A crane girder hangs from a pair of these members, one each side of the runway. Each lies level along the runway and takes its load out to supports at both ends. Datum: x = 0 on the girder's centreline, y = 0 on the runway's, z = 0 on the girder's top face.

- Girder bolts: M16, from below, at x = ±45, y = 188.
- End brackets: near faces at x = ±475; they rest on pins at x = ±620.
- Load: 24 kN downward at the girder bolts.
- Two wheel axle nuts, 30 across flats, at x = ±391.5, z = 101.5, face outward and must be tightened with a socket from outside.
- Wheel gear fills the space up to y = 125. Live conductors start at z = 190.
- Dry indoor use; 160 a year.

This is a beam with two bolts in its foot, so I saw it from S355 channel, 150 x 60 x 8, 950 long to fit between the brackets. It stands on one flange with its back to the wheels at y = 155, which puts the bolt holes 33 from the back, on the foot.

Each pin takes 12 kN. At the bolts that makes 12,000 x 575 = 6.9 kN m, and with the holes taken out of the foot the section gives about 98 MPa. The foot itself works harder: 12 kN a bolt, 25 from the web's face, spread over some 110 mm, is about 256 MPa. That is below yield, but the foot is the place to watch in the proof test.

Two 42 mm holes in the back pass a socket to the axle nuts. They lie near the ends, where bending is low. The bolt holes are 18 for M16.

CAD program (FreeCAD, mm):

```python
"""Truck channel. Along x; its back is z = 0 and its foot lies on -y."""

import FreeCAD as App
import Part
from FreeCAD import Vector

GIRDER_DEPTH = 457
GIRDER_DROP = 483  # runway underside to girder underside
GIRDER_TOP = GIRDER_DEPTH - GIRDER_DROP
RAIL_T = 12
TREAD_D = 127
AXLE_Y = RAIL_T + TREAD_D / 2
HEAD_PITCH = 457
TRUCK_PIN, TRUCK_L, TRUCK_CHANNEL, TRUCK_BACK = 620, 950, (150, 60, 8), 155
TRUCK_BOLTS = (45, 188)
AXLE_ACCESS = 42


def both_sides(corners):
    """The corners of a right half, followed by their mirror images."""
    return [*corners, *((-c[0], *c[1:]) for c in reversed(corners) if c[0])]


def channel(width, height, wall, length):
    corners = both_sides([(width / 2, 0), (width / 2, height), (width / 2 - wall, height), (width / 2 - wall, wall)])
    points = [Vector(-length / 2, y, z) for y, z in corners]
    return Part.Face(Part.makePolygon(points + points[:1])).extrude(Vector(length, 0, 0))


depth, _, wall = TRUCK_CHANNEL
part = channel(*TRUCK_CHANNEL, TRUCK_L)

holes = []
for s in (-1, 1):
    # a socket reaches the axle nut through it
    axle = Vector(s * (TRUCK_PIN - HEAD_PITCH / 2), AXLE_Y - GIRDER_TOP - depth / 2, -1)
    holes.append(Part.makeCylinder(AXLE_ACCESS / 2, wall + 2, axle))
    bolt = Vector(s * TRUCK_BOLTS[0], -depth / 2 - 1, TRUCK_BOLTS[1] - TRUCK_BACK)
    holes.append(Part.makeCylinder(18 / 2, wall + 2, bolt, Vector(0, 1, 0)))

result = part.cut(holes)
Part.show(result)
```
